- Closes the cylinder of a lock bolt in an indexing table and guides the bolt just below its tapered nose. The disc must repeat within 0.05°, with the bolt 51 or 55 mm from the centre.
- Datum: the shoulder of its seat, z up.
- Seat: 30 mm bore in anodised aluminium, open at the top. A circlip's lower face lies at z 7. For the O-ring, the bore widens upward at 20° to 30.87 mm, over 1.2 mm, at its mouth and again from z 5.8 to 7.
- Bolt: hardened and ground stem, 11.98 mm, sliding 6 mm. The piston's boss comes to z −0.7.
- Air at 8 bar below, none above. On the ring between 30 and 12 mm that is 594 mm² · 0.8 MPa = 475 N upward.
- Locked, the bolt takes 1,887 N sideways at about z 12.5. Its other guide is at z −22.4, so about 2,540 N falls on this part.
- Both the stem and the seat must be airtight; the air carries no oil.
- Yearly number: 1,200.

Play between cap and seat would add directly to the disc's error, so the cap is pressed in: 30.01 mm outside for a 30 mm seat. It grips on two equal lands, one on each side of the O-ring groove, and therefore sits straight. The circlip takes the 475 N of air.

The 12 mm bore guides the stem over 4.3 mm, as a seal groove takes 2.7 mm of the 7 mm length. 2,540 N / (12 · 4.3 mm²) gives 49 MPa. A hardened stem slides there in dry air, so I use CuSn12 bronze, turned from bar; it yields at about 150 MPa.

Both grooves lie at mid-height, the O-ring outside and the rod's lip seal inside. 5.35 mm of bronze remains between them.

Each end has a 20° lead-in, 1.2 mm long, down to 29.1 mm. It centres the cap in the seat before the press fit begins. Both ends are alike, so the bare cap can't be put in the wrong way up.

The part in build123d (millimetres):

```python
"""End cap."""

from math import radians, tan
from build123d import *

GUIDE_D = 12
GROOVE_W = 2.7
ROD_GROOVE_D = 16
CAP_D = 30
CAP_T = 7
CAP_GROOVE_D = 26.7
CAP_LEAD_L, CAP_LEAD_ANGLE = 1.2, 20  # the seat's lead-ins for the cap's O-ring, ISO 3601-2, with their edges brushed round; the cap's ends copy their size
CAP_LEAD_D = CAP_D + 2 * CAP_LEAD_L * tan(radians(CAP_LEAD_ANGLE))
CAP_PRESS = 0.01  # before the seat is anodised; the cap grips on two equal lands, and the bolt's head leaves room for its bore to close


def section(profile):
    """Half section of a round piece from (diameter, z) corners."""
    with BuildSketch(Plane.XZ) as half:
        with BuildLine():
            Polyline([(d / 2, z) for d, z in profile], close=True)
        make_face()
    return half.sketch


def band(inner, outer, z, width):
    return [(inner, z), (outer, z), (outer, z + width), (inner, z + width)]


def turned(profile, *grooves):
    with BuildPart() as piece:
        revolve(section(profile), Axis.Z)
        for groove in grooves:
            revolve(section(groove), Axis.Z, mode=Mode.SUBTRACT)
    return piece.part


CAP_SEALS_AT, CAP_FIT_D = (CAP_T - GROOVE_W) / 2, CAP_D + CAP_PRESS
CAP_END_D = CAP_FIT_D + CAP_D - CAP_LEAD_D
CAP_OUTSIDE = [(CAP_END_D, 0), (CAP_FIT_D, CAP_LEAD_L), (CAP_FIT_D, CAP_T - CAP_LEAD_L), (CAP_END_D, CAP_T)]
CAP_GROOVES = [band(CAP_GROOVE_D, CAP_FIT_D, CAP_SEALS_AT, GROOVE_W), band(GUIDE_D, ROD_GROOVE_D, CAP_SEALS_AT, GROOVE_W)]

result = turned(CAP_OUTSIDE + [(GUIDE_D, CAP_T), (GUIDE_D, 0)], *CAP_GROOVES)
```
